The hub of a bucket wheel turns round a fixed housing on two sealed bearings, 40 × 52 × 7 mm, set side by side. Datum is the outer face of the pair, depth counted toward the boom, so they fill 0 to 14 mm.

At the open end a cap with a 52 mm spigot, 2 mm long, closes the hub and brings in the torque; its six M3 screws stand on a 58 mm circle. The wheel's dished sheet carrier is 1.9 mm thick, has a 64.3 mm centre hole and six M3 screw holes on 71 mm, and lies from 9.1 to 11 mm deep. Its screws reach 4.1 mm beyond it. A fixed body 66 mm in diameter begins at 17 mm.

Torque is 10 N m, with peaks of 23, at 10 rpm. Loose abrasive soil surrounds it. Two a year.

Bearing seat, cap seat and carrier seat must share one axis, so this is a turned part, in 6061.

The 52 mm bore starts 2 mm before the bearings, and the cap's spigot centres in that same bore. Behind the bearings a lip of 48 mm catches the outer rings; the cap holds them from the front. No circlip is needed in the hub.

The barrel is 64 mm outside, which centres the carrier and leaves a 6 mm wall. The cap's M3 threads sit in the middle of it, 10.5 mm deep. At 23 N m each of the six screws sees 23 / 0.029 / 6 = 132 N.

A 78 mm flange from 11 to 16 mm carries the sheet on its front. Its 5 mm thickness takes the 4.1 mm of screw, so no tip reaches the fixed body, which stays 1 mm away.

The part in CadQuery (millimetres):

```python
"""Dig hub. z runs toward the boom; the outer face of the bearing pair, from which depth is counted, lies on z = 22."""

import cadquery as cq

RACE_OD = 52
RACE_W = 7
RACE_LIP = 48
DIG_RACE_Y = 22
DIG_FLANGE_Y = 33
DIG_HUB = 64
DIG_CAP_PCD = 58
DIG_FLANGE = 78
DIG_FLANGE_PCD = 71
DIG_SPIGOT_L = 2


def drill(pcd, count, d, z, depth=60, first=0):
    """Holes on a pitch circle, from height z upward."""
    return (
        cq.Workplane("XY", origin=(0, 0, z))
        .polarArray(pcd / 2, first, 360, count)
        .circle(d / 2)
        .extrude(depth)
    )


mouth, lip = DIG_RACE_Y - DIG_SPIGOT_L, DIG_RACE_Y + 2 * RACE_W
hub = (
    cq.Workplane("XZ")
    .polyline(
        [
            (RACE_OD / 2, mouth),
            (DIG_HUB / 2, mouth),
            (DIG_HUB / 2, DIG_FLANGE_Y),
            (DIG_FLANGE / 2, DIG_FLANGE_Y),
            (DIG_FLANGE / 2, lip + 2),
            (RACE_LIP / 2, lip + 2),
            (RACE_LIP / 2, lip),
            (RACE_OD / 2, lip),
        ]
    )
    .close()
    .revolve(360, (0, 0, 0), (0, 1, 0))
    .faces("<Z")
    .edges()
    .chamfer(0.4)
    .faces(">Z")
    .edges(cq.selectors.RadiusNthSelector(-1))
    .chamfer(0.5)
    .cut(drill(DIG_CAP_PCD, 6, 3, mouth, 10.5, first=30))
    .cut(drill(DIG_FLANGE_PCD, 6, 3, DIG_FLANGE_Y))
)

result = hub
```
